- Carries a worm wheel on the pan post or on the tilt shaft of a camera head. One part serves both axes.
- Datum: the face of the ball bearing that it stands on. Both shafts are 25 mm h6.
- The smaller bearing's inner ring is 28.8 mm across; its outer ring begins at 33.2 and must stay free.
- The wheel is 8 mm wide, its middle 27 mm up, bore 32. A slipping ring for a 30 mm seat lies under it and lets go at 12 N m.
- On the pan post a 32 mm nut face clamps this part from above and must not touch the wheel.
- On the tilt shaft no nut fits, and 12 N m must pass without play.
- An optical sensor 14 mm up needs one mark a turn.
- 300 a year.

A nose of 28.8 mm, 1 mm long, stands on the inner ring. Above it the body grows to 34 mm, and the nose keeps it off the outer ring. At 23 mm it steps down to the 30 mm seat for the slipping ring, and the step locates the wheel. The top is at 31.5, half a millimetre above the wheel, so the nut clamps only the hub.

On the tilt shaft a 6 mm cross pin carries the torque, through a hole 7 mm up. At a radius of 12.5 mm, 12 N m puts 480 N on each side. Spread over 6 × 4.5 mm of wall that is 18 MPa.

An M4 set screw at 14 mm, a quarter turn from the pin, takes up play and is also the sensor's mark. The hub is turned from stainless 303, with a bore of 25.02, and needs no coating that would change its fits.

The part in OpenSCAD (millimetres):

```openscad
// Clutch hub.
// The worm wheel sits on it on a tolerance ring, which slips at 12 N m when the head is forced: the teeth are spared.
// On the pan post a lock nut clamps it, and on the tilt shaft a cross pin carries its torque; the set screw takes up the play, and is the home mark.

$fn = 96;

WORM_Z = 27;
TOOTH_WIDE = 8;
CLUTCH = [30, 32];  // inside and outside of the tolerance ring under each worm wheel
HUB_PIN = [6, 32];  // the spring pin through the tilt axis's hub and shaft
HUB_PIN_Z = 7;

SET_SCREW_Z = 14;
SET_SCREW = 4;
WHEEL_HUB = 34;
WHEEL_FOOT = WORM_Z - TOOTH_WIDE / 2;
WHEEL_TOP = WORM_Z + TOOTH_WIDE / 2;
HUB_TOP = WHEEL_TOP + 0.5;
BORE = 25.02;  // H7, on a shaft of h6
FOOT = [28.8, 1];  // diameter and height of the step under the hub
EDGE = 0.3;  // lead-in chamfer on the square outer corners

// Half section (r, z) of the hub.
module profile() {
    bore = BORE / 2;
    foot = FOOT[0] / 2;
    hub = WHEEL_HUB / 2;
    seat = CLUTCH[0] / 2;
    polygon([
        [bore + EDGE, 0],
        [foot - EDGE, 0], [foot, EDGE],
        [foot, FOOT[1]],
        [hub - EDGE, FOOT[1]], [hub, FOOT[1] + EDGE],
        [hub, WHEEL_FOOT - EDGE], [hub - EDGE, WHEEL_FOOT],
        [seat, WHEEL_FOOT],
        [seat, HUB_TOP - EDGE], [seat - EDGE, HUB_TOP],
        [bore + EDGE, HUB_TOP], [bore, HUB_TOP - EDGE],
        [bore, EDGE]
    ]);
}

module clutch_hub() {
    difference() {
        rotate_extrude() profile();

        // set screw, through one wall
        translate([0, -WHEEL_HUB / 2 - 1, SET_SCREW_Z])
            rotate([-90, 0, 0])
                cylinder(d = SET_SCREW, h = 7);

        // spring pin, through both walls
        translate([0, 0, HUB_PIN_Z])
            rotate([0, 90, 0])
                cylinder(d = HUB_PIN[0], h = WHEEL_HUB + 2, center = true);
    }
}

clutch_hub();
```
